One shaft, cranked by a handwheel, tilts a loaded welding table and must hold it at any angle without a clamp, at the friction of about 0.1 that greased steel on iron gives. It drives a throated iron wheel of module 2 and 100 mm pitch radius, at 112.5 mm centres, with a tooth force of 1.6 kN; counted along the shaft from the point of mesh, bronze bushes lie from 52 to 70 mm on both sides, bored 15 mm and closing by 0.03 when pressed in, and thrust ball bearings, 15 x 28 x 9 mm, rest against seats at 52 mm. The handwheel's hub, 12 mm in bore and 20 mm long with a 4 mm key, starts at 158 mm, and its grip takes up to 150 N, centred 69 mm further out. The worm is open to spatter and grinding dust, and 300 shafts are needed yearly.

Holding without a clamp calls for a shallow thread. A single start of module 2 on a 25 mm pitch diameter rises at atan(2 / 25) = 4.6 degrees and locks while friction stays above about 0.075, so greased flanks hold.

The hand load sets the shaft's thickness. At the bush's end, 150 N x 157 mm bends the 14.9 mm journal with 23.5 N m / 325 mm³ = 72 MPa. The steel is 42CrMo4, turned and then nitrided, because the flanks slide under load in dust; journals and seats are ground afterwards.

Beside the thread, 20 mm necks, 12 mm long, let the threading tool run out. Beyond them, 24 mm collars press on the thrust bearings, with 0.1 mm of end play at each. The bearing seats are 15.01 mm, for a light press fit.

The handwheel's seat has a keyway 2.5 mm deep and an M5 thread in its end. It stops 0.5 mm short of the hub's face, so a screw and washer clamp the hub.

The part in build123d (millimetres):

```python
"""Worm shaft."""

from math import pi, radians, tan
from build123d import *

PITCH = {3: 0.5, 4: 0.7, 5: 0.8, 6: 1, 8: 1.25, 10: 1.5}  # ISO coarse threads
DOWN = (Align.CENTER, Align.CENTER, Align.MAX)
CUT = Mode.SUBTRACT
MODULE = 2
PRESSURE = 20
WORM_RISE = 20
WORM_PD = 25
WORM_HALF = 26
WORM_NECK = 38
WORM_ROOT_W = 1.5
WORM_TURNS = 10
WORM_TIP = WORM_PD / 2 + MODULE
WORM_ROOT = WORM_PD / 2 - 1.2 * MODULE
LEAD = pi * MODULE  # one start at 4.6 degrees, which locks itself
SECTOR_TEETH = 100
BLOCK_AT = 50
BLOCK_T = 20
THRUST_W = 9
THRUST_SEAT = 2
SHAFT_D = 15
COLLAR_D = 24
NECK_D = 20
END_PLAY = 0.1
JOURNAL_D, THRUST_FIT = SHAFT_D - 0.1, SHAFT_D + 0.01  # the bushes close by 0.03 as they go in
THRUST_AT, JOURNAL_AT = BLOCK_AT + THRUST_SEAT - THRUST_W - END_PLAY, BLOCK_AT - 3
WHEEL_AT, WHEEL_BORE, WHEEL_KEY = 158, 12, (4, 14, 2.5, 1.8)  # DIN 6885: width, length, depth in shaft and in hub
HUB_L = 20
WHEEL_POSE = -12


def revolved(profile):
    """A solid of revolution about z, from (radius, height) corners."""
    with BuildPart() as body:
        with BuildSketch(Plane.XZ):
            Polygon(*profile, align=None)
        revolve(axis=Axis.Z)
    return body.part


def ring(bore, outside, height):
    return revolved([(bore / 2, 0), (outside / 2, 0), (outside / 2, height), (bore / 2, height)])


def holes(places, d, depth=None, face=Plane.XY):
    """Holes into a face of the piece in hand: blind, or right through."""
    with Locations(*[face.location * Pos(*place) for place in places]):
        if depth:
            Cylinder(d / 2, depth, align=DOWN, mode=CUT)
        else:
            Hole(d / 2)


def tapped(places, m, depth, face):
    """Blind threads, drilled three pitches deeper."""
    holes(places, m, depth, face)
    holes(places, m - PITCH[m], depth + 3 * PITCH[m], face)


def worm_profile(stock=0):
    """From the tail: journal, the thrust bearing's seat, collar, worm, and so on to the handwheel's seat."""
    journal, fit, collar, seat = JOURNAL_D / 2 + stock, THRUST_FIT / 2 + stock, COLLAR_D / 2, WHEEL_BORE / 2 - 0.01
    tail, nose = -BLOCK_AT - BLOCK_T, WHEEL_AT + HUB_L - 0.5
    half = [(WORM_TIP, WORM_HALF - 2.5), (collar, WORM_HALF), (collar, THRUST_AT), (fit, THRUST_AT), (fit, JOURNAL_AT - 1), (journal, JOURNAL_AT)]
    return [(journal - 1, tail), (journal, tail + 1), *[(r, -z) for r, z in reversed(half)], *half,
            (journal, WHEEL_AT - 0.3), (journal - 0.3, WHEEL_AT), (seat, WHEEL_AT), (seat, nose - 0.5), (seat - 0.5, nose)]


WORM_START = ((270 - WORM_RISE) * SECTOR_TEETH / 360 % 1 - 5.75 + WHEEL_POSE / 360) * LEAD

profile = worm_profile()
flare = 5 * tan(radians(PRESSURE))
with BuildPart() as groove:
    with BuildLine():
        Helix(LEAD, LEAD, WORM_PD / 2)
    with BuildSketch(Plane.XZ):
        Polygon((WORM_ROOT, -WORM_ROOT_W / 2), (WORM_ROOT + 5, -WORM_ROOT_W / 2 - flare),
                (WORM_ROOT + 5, WORM_ROOT_W / 2 + flare), (WORM_ROOT, WORM_ROOT_W / 2), align=None)
    sweep(is_frenet=True)
with BuildPart() as worm:
    add(revolved([(0, profile[0][1]), *profile, (0, profile[-1][1])]))
    for z in (-WORM_NECK, WORM_HALF):
        add(Pos(Z=z) * ring(NECK_D, 2 * WORM_TIP, WORM_NECK - WORM_HALF), mode=CUT)
    for turn in range(WORM_TURNS):
        add(Pos(Z=WORM_START + turn * LEAD) * groove.part, mode=CUT)
    with BuildSketch(Plane.YZ.offset(WHEEL_BORE / 2)), Locations((0, WHEEL_AT + HUB_L / 2)):
        SlotOverall(WHEEL_KEY[1], WHEEL_KEY[0], rotation=90)
    extrude(amount=-WHEEL_KEY[2], mode=CUT)
    tapped([(0, 0)], 5, 11, Plane.XY.offset(profile[-1][1]))

result = worm.part
```
